A robot's front emergency stop and its battery switch must stay with the frame when the plastic front comes off. Design their support, 150 a year, welded to a steel base plate. On one upright line, the stop button's 22 mm thread passes through 168 mm above the base and the switch's 30 mm thread 88 mm above it. Both nuts are tightened from behind, and a plastic recess with a 2 mm floor is clamped in front. Someone may strike the stop button with 300 N. On the side towards the robot's middle, which is the left seen from the front, a 2 mm steel shoe lying on the base comes to about 16 mm from that line.

The blow decides the section: 300 N at 168 mm bends the foot with 50 N·m. A flat strip of 3 mm sheet, 60 mm wide, would see about 550 MPa and fold. The same sheet bent to an angle with a 36 mm flange sees about 60 MPa, so I use an angle of S235, laser cut and bent once.

The face reaches 24 mm to one side of the switch line and about 37 mm to the other. The flange is on the wider side, clear of the 36 mm nut of the battery switch. The height is 190 mm, which leaves 22 mm above the stop button's centre.

Holes of 22.3 and 30.5 mm suit the two threads. On the side of the shoe, the lower corner is cut back to 14 mm from the line, with a slope up to 40 mm high. The weld then runs along the rest of the face and the flange.

CAD program (CadQuery, mm):

```python
"""Switch stand. An angle, welded on the base, for the front stop button and the main switch. Its face is y = 0; its foot leaves room for a shoe."""

import cadquery as cq

PANEL_HOLE, ISOLATOR_HOLE = 22.3, 30.5  # IEC 60947-5-1
RECESS_Z = 154
STOP_UP = 42
ISOLATOR_UP = -38
GROUND_GAP = 20
PLATE = 8
SHEET = 3
SWITCH_STAND = (24, 36, 36)
STAND_OVER = 22

BASE_TOP = GROUND_GAP + PLATE

(left, right, flange), middle, centre = SWITCH_STAND, SHEET / 2, RECESS_Z - BASE_TOP
outside, inside = right + middle, right - middle

# The section of bent sheet, with an inside radius of one thickness.
stand = (
    cq.Workplane("XY")
    .moveTo(-left, 0)
    .lineTo(outside - 2 * SHEET, 0)
    .tangentArcPoint((2 * SHEET, 2 * SHEET))
    .lineTo(outside, flange)
    .lineTo(inside, flange)
    .lineTo(inside, 2 * SHEET)
    .tangentArcPoint((-SHEET, -SHEET))
    .lineTo(-left, SHEET)
    .close()
    .extrude(centre + STOP_UP + STAND_OVER)
)

foot = (
    cq.Workplane("XZ")
    .polyline([(-left, 0), (10 - left, 0), (10 - left, 6), (-left, 40)])
    .close()
    .extrude(-SHEET)
)

result = (
    stand.cut(foot)
    .copyWorkplane(cq.Workplane("XZ"))
    .pushPoints([(0, centre + STOP_UP)])
    .hole(PANEL_HOLE, SHEET)
    .pushPoints([(0, centre + ISOLATOR_UP)])
    .hole(ISOLATOR_HOLE, SHEET)
)
```
